This piece ends the pull rod of a robot's spring balancer and holds the bearing by which the rod hangs on the arm. From the bearing's centre: the spherical roller bearing is 90 mm outside and 28 wide and must be held both ways along its axis; the rod, 60 mm thick, meets the eye 97 mm away with an M36×2 threaded end 41 mm long. The eye works in a fork 58 mm wide, whose root lies 61 mm from the centre; the rod stays outside it. The pull never reverses and varies between 18 and 33 kN as the arm swings. 400 a year, in a dusty hall.

A steady pull and a narrow fork suit a thick plate. I flame-cut S355, 50 mm thick, which leaves 4 mm on each side in the fork, and mill only where something fits.

The head has a 57 mm radius: 12 mm of wall round the bearing and about 4 mm to the fork's root. The seat is bored from one side, slightly under 90 mm for a press fit, down to an 80 mm shoulder. A DIN 472 ring in a 93.5 mm groove holds the bearing's other face. At the head's sides the two walls have about 1,300 mm² together, so 33 kN gives 25 MPa on average, low enough for a pull that varies all day.

The neck is 66 mm wide and runs into the head over 30 mm radii. Its end is milled square, because the rod's shoulder locks against it, and tapped 44 mm deep for the 41 mm end. The hole under the thread ends flat at 48 mm, 4 mm short of the bearing's seat and 2 mm short of the ring's groove, so it is finished with an end mill: a drill's point would break through.

The part in build123d (millimetres):

```python
"""Rod eye."""

import math
from collections import namedtuple
from build123d import *

Bore = namedtuple("Bore", "name side at d floor top cored fit island", defaults=(0, False, 0))
BackFace = namedtuple("BackFace", "name side at d floor top through")
FarChamfer = namedtuple("FarChamfer", "name side at d floor top")  # 30 degrees, at the end of a bore that faces away from the tool
EdgeBreak = namedtuple("EdgeBreak", "name side at d floor top corner", defaults=(None,))  # 45 degrees, round a face; corner: the centre of one of an oblong's four arcs
Pocket = namedtuple("Pocket", "name side at size radius floor top cored", defaults=(False,))
Holes = namedtuple("Holes", "name side points d top depth kind pitch place", defaults=("drill", 0, Location()))  # place: of a pattern that stands askew
PITCH = {3: 0.5, 4: 0.7, 5: 0.8, 6: 1, 8: 1.25, 10: 1.5, 12: 1.75, 16: 2, 20: 2.5, 24: 3, 36: 2, 110: 2}
STOCK = 4  # left on the neck's flame-cut end, which is milled
LEAD_IN = 0.8  # chamfer at the mouth of every seat
N7 = 0.025  # off the bore, for a large bearing's outer ring
MIDDLE = (0, 0)
EYE_BEARING = (50, 90, 28)
EYE_CIRCLIP = (82, 93.5, 3)
EYE_RADIUS, EYE_WIDTH, EYE_NECK, ROD_THREAD = 57, 50, 97, 41
EYE_CUTS = [
    Bore("shoulder", "+Z", MIDDLE, 80, -EYE_WIDTH / 2 - 1, EYE_WIDTH / 2),
    Bore("bearing seat", "+Z", MIDDLE, EYE_BEARING[1] - N7, -EYE_BEARING[2] / 2, EYE_WIDTH / 2, 80, True),
    BackFace("circlip groove", "+Z", MIDDLE, EYE_CIRCLIP[1], EYE_BEARING[2] / 2, EYE_BEARING[2] / 2 + EYE_CIRCLIP[2] + 0.15, 80),
    Holes("rod thread", "-X", [MIDDLE], 36, -EYE_NECK, ROD_THREAD + 3, "tap"),
]
WAYS = {sign + axis: Vector(*(way * (axis == a) for a in "XYZ")) for axis in "XYZ" for sign, way in (("+", 1), ("-", -1))}
CUT = Mode.SUBTRACT


def point(side, at, level):
    place = list(at)
    place.insert("XYZ".index(side[-1]), level)
    return Vector(*place)


def plane(side, level=0, at=MIDDLE):
    return Plane(origin=point(side, at, level), x_dir=WAYS["+Y" if side[-1] == "X" else "+X"], z_dir=WAYS[side])


def seat(side, level=0, at=MIDDLE):
    return plane(side, level, at).location


def outline(corners, place=lambda u, v: Vector(u, v)):
    """A face through corners (u, v) or (u, v, radius)."""
    spots, runs = [place(*c[:2]) for c in corners], []
    for k, (corner, here) in enumerate(zip(corners, spots)):
        if len(corner) == 2:
            runs.append([here])
            continue
        back, on = (spots[k - 1] - here).normalized(), (spots[(k + 1) % len(spots)] - here).normalized()
        half = math.radians(back.get_angle(on)) / 2
        leg, crown = corner[2] / math.tan(half), corner[2] / math.sin(half) - corner[2]
        runs.append([here + back * leg, here + (back + on).normalized() * crown, here + on * leg])
    edges = []
    for run, following in zip(runs, runs[1:] + runs[:1]):
        edges += [Edge.make_three_point_arc(*run)] if len(run) == 3 else []
        edges.append(Edge.make_line(run[-1], following[0]))
    return Face(Wire(edges))


def oblong(width, height, radius):
    with BuildSketch() as sketch:
        if 2 * radius < min(width, height):
            RectangleRounded(width, height, radius)
        else:
            SlotOverall(max(width, height), min(width, height), rotation=90 * (height > width))
    return sketch.sketch.face()


def solid(profile):
    """Closes an outer profile on the axis."""
    return [(0, profile[0][1]), *profile, (0, profile[-1][1])]


def cutters(cut):
    """What one machined feature takes away. Threads stand at their major diameter."""
    if isinstance(cut, Holes):
        steps = [(cut.d, 0.5), (cut.d, -cut.depth - (0 if cut.kind in ("tap", "spot", "blind") else 0.5))]
        if cut.kind == "blind":
            steps.append((cut.d / 2, -cut.depth - 0.15 * cut.d))  # the drill's point
        if cut.kind == "tap":
            pitch = cut.pitch or PITCH[cut.d]
            steps += [(cut.d - pitch, -cut.depth), (cut.d - pitch, -cut.depth - 2 * pitch)]
        profile, spots = solid(steps), [cut.place * seat(cut.side, cut.top, at) for at in cut.points]
    else:
        height, spots = abs(cut.top - cut.floor), [seat(cut.side, cut.floor, cut.at)]
        if isinstance(cut, Pocket):
            return [spots[0] * Solid.extrude(oblong(*cut.size, cut.radius), (0, 0, height + 1))]
        if isinstance(cut, BackFace):
            profile = solid([(cut.d, 0), (cut.d, height)])
        elif isinstance(cut, FarChamfer):
            profile = solid([(cut.d + 2 * (height - level) * math.tan(math.radians(30)), level) for level in (-0.5, height + 0.5)])
        elif isinstance(cut, EdgeBreak):
            profile = [(cut.d - 2 * level, level) for level in (height + 1, -1)] + [(cut.d + 2, height + 1)]
        else:
            wall, island = [(cut.d, 0), (cut.d, height + 1)], [(cut.island, height + 1), (cut.island, 0)]
            if cut.fit and cut.island:
                island[:1] = [(cut.island - 2 * LEAD_IN - 2, height + 1), (cut.island, height - LEAD_IN)]
            elif cut.fit:
                wall[1:] = [(cut.d, height - LEAD_IN), (cut.d + 2 * LEAD_IN + 2, height + 1)]
            profile = wall + island
    shape = Solid.revolve(outline(profile, lambda d, z: Vector(d / 2, 0, z)), 360, Axis.Z)
    return [spot * shape for spot in spots]


def machine(cuts):
    """Takes the machined features off the part in hand."""
    if cuts:
        add([shape for cut in cuts for shape in cutters(cut)], mode=CUT)


def eye_outline():
    with BuildSketch() as sketch:
        Circle(EYE_RADIUS)
        Rectangle(EYE_NECK + STOCK, 66, align=(Align.MAX, Align.CENTER))
        fillet(sketch.vertices().filter_by_position(Axis.X, -EYE_RADIUS, -1), 30)
    return sketch.sketch.face()


EYE_END = Pocket("rod face", "-X", MIDDLE, (90, 70), 11, -EYE_NECK, -EYE_NECK - STOCK)

with BuildPart() as part:
    extrude(eye_outline(), amount=EYE_WIDTH / 2, both=True)
    machine([EYE_END, *EYE_CUTS])

result = part.part
```
